- Two uprights hold an electrical cabinet of about 20 kg at the rear of a robot arm's bed. Four a year.
- Datum: the lowest screw's height. All screws are M6 and level.
- At 0 and 80 mm are threads in a seat on the bed, 30 mm wide.
- The cabinet's back has holes at 80 and 408 mm. The screw at 80 mm passes through cabinet and upright into the seat.
- At 408 mm a bent steel stay, 25 mm wide, lies on the other side and runs back to the bed. One screw and nut clamp cabinet, upright and stay.
- Screw heads stand 3 mm out of the cabinet's back, and one earth stud 14 mm.
- The bed rolls and pitches like a boat, in salt spray.

With a stay at the top, the upright is a short beam and not a mast. Between the upper two screws it spans 328 mm. If the whole weight of the cabinet acted sideways, each upright would take about 100 N and see 8 N m. In a 30 × 20 mm bar that is 4 MPa, so strength is no concern.

The bar is solid because the screws clamp right through it; a thin tube would crush under the heads. It is as wide as the seat, 30 mm. Its 20 mm of depth hold the cabinet well clear of the beam, so the screw heads and the earth stud on its back touch nothing.

I use anodised 6061 aluminium, which needs no paint in the holes. The bar is sawn to 450 mm, with 16 mm below the lowest hole and 26 mm above the top one. Three 6.6 mm holes, drilled in a jig, finish it.

The model, in CadQuery:

```python
"""Cabinet upright. It lies along x, which points up when fitted; the lowest screw, the brief's datum, is at x = 1256."""

import cadquery as cq

SEAT_PITCH = 80
WIDTH, HEIGHT = 30, 20
START, END = 1240, 1690  # sawn, along x
UPRIGHT_SCREWS = (1256, 1256 + SEAT_PITCH, 1664)

upright = (
    cq.Workplane("YZ", origin=(START, 0, 0))
    .rect(WIDTH, HEIGHT)
    .extrude(END - START)
)

# Holes right through a plate.
screw_holes = (
    cq.Workplane("XY")
    .pushPoints([(x, 0) for x in UPRIGHT_SCREWS])
    .circle(6.6 / 2)
    .extrude(200, both=True)
)
upright = upright.cut(screw_holes)

result = upright
```
